The sleeve-shaped body of a connection box on a robot's base, open to the base at one end and closed by a panel at the other.

- Datum: centre of the box's end toward the base, which the squeezed gasket holds 1.7 mm off its seat; x across, y up, depth outward.
- Base: M8 threads at (±94, ±109). The panel has matching holes, and the same screws should clamp everything.
- Both joints have a 2 mm flat gasket, which needs a continuous rim.
- Inside it must clear:
  - a cable entry of 82 mm diameter at (0, −75);
  - a circuit board of 190 × 90 mm centred at (0, 52), hung from the panel;
  - earth screws at (±75, −5).
- Depth for the cables' bends: at least 120 mm.
- On top: M16 × 1.5 fittings at x −70, depth 76, and at x ±70, depth 110.
- Room: ±120 mm across, since a socket spanner passes on each side.
- IP65; 400 a year.

A tube open at both ends is an extrusion: no corner to weld or seal, and each length needs only sawing and three tapped holes.

The contents set the section. The cable entry reaches 116 mm below centre and the board 95 mm to each side. With 5 mm walls, 220 × 250 mm outside gives 210 × 240 mm inside and leaves 10 mm for a spanner on each flank. The length is 130 mm.

Solid corners carry an 11 mm channel each, so four long M8 screws clamp panel, box and gaskets to the base without any thread in the box. The corners begin 99 mm above centre, and the board ends at 97, so it passes between them. Both end faces give the gaskets an unbroken 5 mm rim that widens at the screws.

The upper wall is tapped for the fittings. Outer corners are rounded to 16 mm.

CAD program (CadQuery, mm):

```python
"""Connector box."""

import cadquery as cq

PLUG = 16
BOX_W = 220
BOX_H = 250
BOX_L = 130
BOX_WALL = 5
BOX_R = 16
CHANNEL = 11
SCREW_IN = 16
INNER_R = 3
AIR_INLET = (-70, 76)
BOX_VENTS = [(-70, 110), (70, 110)]

# The room inside, with a boss left standing in each corner
x, y, boss = BOX_W / 2 - BOX_WALL, BOX_H / 2 - BOX_WALL, SCREW_IN + 5
box_room = (
    cq.Workplane("XY")
    .rect(2 * x, 2 * (y - boss))
    .extrude(BOX_L)
    .union(cq.Workplane("XY").rect(2 * (x - boss), 2 * y).extrude(BOX_L))
)
box_room = (
    box_room.edges("|Z")
    .edges(cq.selectors.BoxSelector((boss - x - 1, boss - y - 1, -1), (x - boss + 1, y - boss + 1, BOX_L + 1)))
    .fillet(9)
)
box_room = box_room.edges("|Z and (>X or <X or >Y or <Y)").fillet(INNER_R)

# Screw channels run the whole length of the bosses
channels = (
    cq.Workplane("XY")
    .rect(BOX_W - 2 * SCREW_IN, BOX_H - 2 * SCREW_IN, forConstruction=True)
    .vertices()
    .circle(CHANNEL / 2)
    .extrude(BOX_L)
)

# Plug holes through the top wall
plug_holes = (
    cq.Workplane("XZ", origin=(0, BOX_H / 2, 0))
    .pushPoints([AIR_INLET, *BOX_VENTS])
    .circle(PLUG / 2)
    .extrude(2 * BOX_WALL)
)

result = (
    cq.Workplane("XY")
    .rect(BOX_W, BOX_H)
    .extrude(BOX_L)
    .edges("|Z")
    .fillet(BOX_R)
    .cut(box_room)
    .cut(channels)
    .cut(plug_holes)
)
```
